- Insulating body of a shielded RJ45 socket, latch upward. 480,000 a year; V-0.
- Datum: front of its metal shell, board's top, centre; y back, z up (mm).
- Plug to IEC 60603-7-51: 11.68 x 6.6, underside at z 2.8. Its body ends 5.89 ahead of the latch catch; a nose 6.1 wide, above z 5.85, reaches 2.34 further.
- Shell: inner faces y 0.2, x ±8.0, z 14.45. Its wipers spread into the sides at z 4.8 to 7.2; leaves in its top at x ±5.65 sink when pressed.
- Board: 1.6 thick, locating holes 2.6 at x ±5.9, y 7. Contact tails reach 2.8 down.
- Eight springs, 1.02 apart, 0.46 wide, 0.5 thick, rise 18° rearward through z 4 at y 7.35. They need guiding, and a stop against 4 N upward in all. Their arches fill x ±4, up to z 12, behind y 10.5.
- Their carrier enters from the rear, y 17.5 to 12.1: 9 wide, with keys 11.2 x 0.9 from z 0.9.
- A cord may pull with 50 N.

I mould it in glass-filled PBT, V-0, which is stiff and stands soldering. Front and rear cores meet inside and the mould parts at the pegs, so no slide is needed.

The cavity is 12 x 6.95 mm at the mouth and tapers 0.5° a side. The latch springs up behind two shoulders at y 1.8, where the keyway narrows to 4.1 mm. At 50 N they shear at 50 / (2 x 1.55 x 2.1) = 8 MPa.

A wall at y 8 stops the plug, 6.2 mm behind the shoulders, with 0.31 mm of play. The nose would hit it, so the wall has a window 6.4 mm wide; the body still lands on 2.6 mm each side.

Below the window the wall is a comb. Its slots narrow from 0.70 to 0.56 mm to guide the springs, and their closed tops hold them down. The bar above, 1.1 x 0.9 mm, carries those 4 N.

Two 2.4 mm pegs, 3.6 mm long, enter the board before the tails do. Grooves at the rear wedge the carrier's keys. Pockets clear the wipers and leaves.

The part in FreeCAD (millimetres):

```python
"""Jack body."""

from math import cos, radians, tan

import FreeCAD as App
import Part
from FreeCAD import Vector

DRAFT = 0.5
JACK_W, JACK_H, JACK_FRONT, JACK_REAR = 15.9, 14.4, 0.25, 17.5
SILL, PLUG_STOP, SHOULDER = 2.8, 8, 1.8
PLUG_W, PLUG_H, LATCH_W, LATCH_H, KEY_W, KEY_H = 12, 6.95, 6.3, 8.5, 4.1, 10.6
PORT = [(PLUG_W, PLUG_H), (LATCH_W, LATCH_H), (KEY_W, KEY_H)]  # all stand on the sill
LATCH_ROOM, LATCH_ROOM_Z = (6.6, 4), 9.5
NOSE_ROOM_Z = 5.8  # a window in the stop: an RJ45 plug's nose stands up to 2.34 ahead of its body on the latch's side
PEG_D, PEG_L, PEG_X, PEG_Y = 2.4, 3.6, 5.9, 7  # they enter the board before the tails do
TROUGH_W, WIPER_ROOM = 8.8, (13.4, 3.4)
BACK_ROOM = (9.2, 13.5)
COMB_REAR, COMB_FROM = 8.9, 3.5  # a ramp's top stays above 3.9 here, so it never leaves its slot
COMB_SLOT, COMB_LEAD = 0.7, 4.5  # the slots narrow by this angle to 0.56
CORE_W, CORE_X, CORE_Z = 2.5, 5.65, 11  # open to the top, under the shield's leaves
REAR_CORE, REAR_CORE_AT = (1.2, 10.2), (6.25, 8.1)
CARRIER_H = 1.8
CARRIER_Y = 12.1
KEYS, KEY_Z, KEY_PLAY = (11.2, CARRIER_H / 2), CARRIER_H / 2, 0.05
CONTACT_PITCH = 1.02
CONTACT_T = 0.5
PINS = [(3.5 - k) * CONTACT_PITCH for k in range(8)]
BLADE_AT, RAMP_RISE = (7.35, 4), 18  # where the blade bears, on the middle line
WIPER_Z = 6
PEG_CHAMFER = 0.4


def drafted(y, y_end, x, z, width, height, draft=DRAFT):
    """A block centred on x and z that narrows from y to y_end."""
    inset = abs(y_end - y) * tan(radians(draft))
    ends = sorted([(y, width / 2, height / 2), (y_end, width / 2 - inset, height / 2 - inset)])
    (y1, w1, h1), (y2, w2, h2) = ends
    return Part.makeWedge(
        x - w1, y1, z - h1, z - h2, x - w2,
        x + w1, y2, z + h1, z + h2, x + w2,
    )


def on_ramp(y):
    return y, BLADE_AT[1] + (y - BLADE_AT[0]) * tan(radians(RAMP_RISE))


jack = drafted(PEG_Y, JACK_FRONT, 0, JACK_H / 2, JACK_W, JACK_H)
jack = jack.fuse(drafted(PEG_Y, JACK_REAR, 0, JACK_H / 2, JACK_W, JACK_H))
for x in (-PEG_X, PEG_X):
    tip = Part.makeCone(PEG_D / 2 - PEG_CHAMFER, PEG_D / 2, PEG_CHAMFER, Vector(x, PEG_Y, -PEG_L))
    peg = Part.makeCylinder(
        PEG_D / 2, PEG_L + 1 - PEG_CHAMFER, Vector(x, PEG_Y, PEG_CHAMFER - PEG_L)
    )
    jack = jack.fuse(peg.fuse(tip))

# From the front: plug cavity with keyway, contact trough, room for the wipers, coring
for width, height in PORT:
    jack = jack.cut(drafted(JACK_FRONT, PLUG_STOP, 0, SILL + height / 2, width, height))
core_h = JACK_H - CORE_Z + 1
jack = jack.cut(drafted(JACK_FRONT, PLUG_STOP, 0, 0, TROUGH_W, 2 * SILL + 1))
jack = jack.cut(drafted(JACK_FRONT, PLUG_STOP, 0, WIPER_Z, *WIPER_ROOM))
for side in (-1, 1):
    jack = jack.cut(
        drafted(JACK_FRONT, PLUG_STOP, side * CORE_X, CORE_Z + core_h / 2, CORE_W, core_h)
    )

# From the rear: the latch's room behind its shoulders, the window for the plug's nose, the arches' room, coring, and the carrier's grooves
nose_room_h = SILL + PLUG_H - NOSE_ROOM_Z
jack = jack.cut(drafted(JACK_REAR, SHOULDER, 0, LATCH_ROOM_Z + LATCH_ROOM[1] / 2, *LATCH_ROOM))
jack = jack.cut(
    drafted(JACK_REAR, PLUG_STOP, 0, NOSE_ROOM_Z + nose_room_h / 2, LATCH_ROOM[0], nose_room_h)
)
jack = jack.cut(drafted(JACK_REAR, COMB_REAR, 0, 0, BACK_ROOM[0], 2 * BACK_ROOM[1]))
for side in (-1, 1):
    jack = jack.cut(
        drafted(JACK_REAR, COMB_REAR, side * REAR_CORE_AT[0], REAR_CORE_AT[1], *REAR_CORE)
    )
jack = jack.cut(
    drafted(
        JACK_REAR, CARRIER_Y, 0, KEY_Z + KEYS[1] / 2, KEYS[0] + KEY_PLAY, KEYS[1] + KEY_PLAY
    )
)

# Comb; the ramps bear on the ends of its slots
slot_h = on_ramp(COMB_REAR)[1] + CONTACT_T / 2 / cos(radians(RAMP_RISE))
comb_w = TROUGH_W - 0.2
jack = jack.cut(
    Part.makeBox(comb_w, COMB_REAR - PLUG_STOP, COMB_FROM, Vector(-comb_w / 2, PLUG_STOP, 0))
)
for x in PINS:
    jack = jack.cut(drafted(COMB_REAR, PLUG_STOP, x, slot_h / 2, COMB_SLOT, slot_h, COMB_LEAD))

result = jack.removeSplitter()
Part.show(result)
```
